We want a removable roof over the camera space of a towed machine, dark inside and shedding rain. Datum: the rear face of the rear beam, and the top face of the front beam.

- The front beam is 60 wide, centred 518 ahead. It has six M5 threads, 530 ahead, at x = ±570, ±830 and ±915.
- The rear beam is 60 high, centred 133 below the datum. Its rear face has four M5 threads at x = ±405 and ±740.
- Side plates stand 1,920 apart.
- From 566 ahead, another cover slides past sideways at the same level.
- On that cover stands a top box. In mid travel it reaches 540 to each side; its underside is 12 above the datum, and its rear edge 474 ahead.
- Behind the rear beam, four tool heads at x = ±235 and ±575, each 96 wide, rise to 123 below the datum. Two parking legs, at x = ±870 and 50 behind, rise to 27 below it in work.

An air valve with an M22 neck goes through the rear, at x = 76 and 60 above that beam's centre; an M5 screw sits at x = −78, 71 above it. The only loads are its own weight, rain and a washing jet. 40 a year.

One sheet can be roof and rear face together, which leaves no seam between the two for water or light. I use 2 mm DC01, a soft steel that rolls and folds easily; the loads ask for no more.

The sheet lies flat on the front beam, then curves down on a radius of 2,582 until it slopes 10 degrees. Rain runs off to the rear, and the curve stiffens the sheet between the beams without ribs. A fold then takes it straight down, 122 high, over the rear beam's whole face.

It is 1,916 wide, 2 clear of each side plate. Left bare, these two gaps let in light and water between the beams. So a strip of black closed-cell EPDM sponge, 15 wide and 10 thick, is glued inside along each side edge once the sheet is painted. It runs under the roof from the front beam to the fold, then down the rear face to the rear beam, in two lengths that butt at the fold and press against the beams. It stands 4 past the edge, and the side plate presses that to 2. The front edge ends 553 ahead of the datum, which leaves 13 to the sliding cover.

Ten 6.6 holes take the M5 screws with room for weld distortion in the frame. The valve gets a 22.5 hole and the single screw 5.5. All are cut flat, before rolling and folding. With the parking legs let down, the ten screws out and the valve's hose off, the roof can be raised at the rear and drawn out backward from under the top box. Left up, the legs stand in its way.

The model, in OpenSCAD:

```openscad
// Hood. x points right, y ahead and z up; the brief's datum lies at y = 2, z = 865.

$fn = 96;

CHEEK_X = 960;
RAIL_Z = 885;
DECK_Z = 865;  // top of the front beam
COVER_T = 2;
BEAM = 60;
HOOD_FRONT = 555;
CROWN_Y = 470;
CROWN_R = 2600;
HOOD_Z = DECK_Z + COVER_T;
HOOD_ANGLE = 10;
HOOD_BEAM_Y = 520;
REAR_BEAM_Z = 732;
HOOD_SCREWS_X = [-915, -830, -570, 570, 830, 915];  // clear of the top box and the heads
HOOD_REAR_SCREWS_X = [-740, -405, 405, 740];
VENT_AT = [76, 792];
BLANK_AT = [-78, 803];
eps = 0.01;

radius = CROWN_R - (RAIL_Z - HOOD_Z);
corner = CROWN_Y - radius * tan(HOOD_ANGLE / 2);
bend = 2 * COVER_T;
bend_z = HOOD_Z - (corner - bend) * tan(HOOD_ANGLE) - bend / cos(HOOD_ANGLE);  // centre of the rear bend

function arc(centre, r, from, to, steps) =
    [for (k = [0:steps]) let (a = from + (to - from) * k / steps) centre + r * [cos(a), sin(a)]];

// One face of the sheet, from front to rear, at a depth below the outer face.
function sheet_face(depth) = concat(
    [[HOOD_FRONT, HOOD_Z - depth]],
    arc([CROWN_Y, HOOD_Z - radius], radius - depth, 90, 90 + HOOD_ANGLE, 40),
    arc([bend, bend_z], bend - depth, 90 + HOOD_ANGLE, 180, 24),
    [[depth, REAR_BEAM_Z - BEAM / 2]]
);

module section() {
    outer = sheet_face(0);
    inner = sheet_face(COVER_T);
    polygon(concat(outer, [for (k = [len(inner) - 1:-1:0]) inner[k]]));
}

module drill(d, turn, points) {
    for (p = points)
        translate(p) rotate(turn) translate([0, 0, -eps])
            cylinder(d = d, h = COVER_T + 2 * eps);
}

down = [180, 0, 0];
ahead = [-90, 0, 0];

difference() {
    // a glued sponge strip closes the gap of 2 on each side
    rotate([90, 0, 90])
        linear_extrude(height = 2 * (CHEEK_X - 2), center = true)
            section();
    drill(6.6, down, [for (x = HOOD_SCREWS_X) [x, HOOD_BEAM_Y + 12, HOOD_Z]]);
    drill(6.6, ahead, [for (x = HOOD_REAR_SCREWS_X) [x, 0, REAR_BEAM_Z]]);
    drill(22.5, ahead, [[VENT_AT[0], 0, VENT_AT[1]]]);
    drill(5.5, ahead, [[BLANK_AT[0], 0, BLANK_AT[1]]]);
}
```
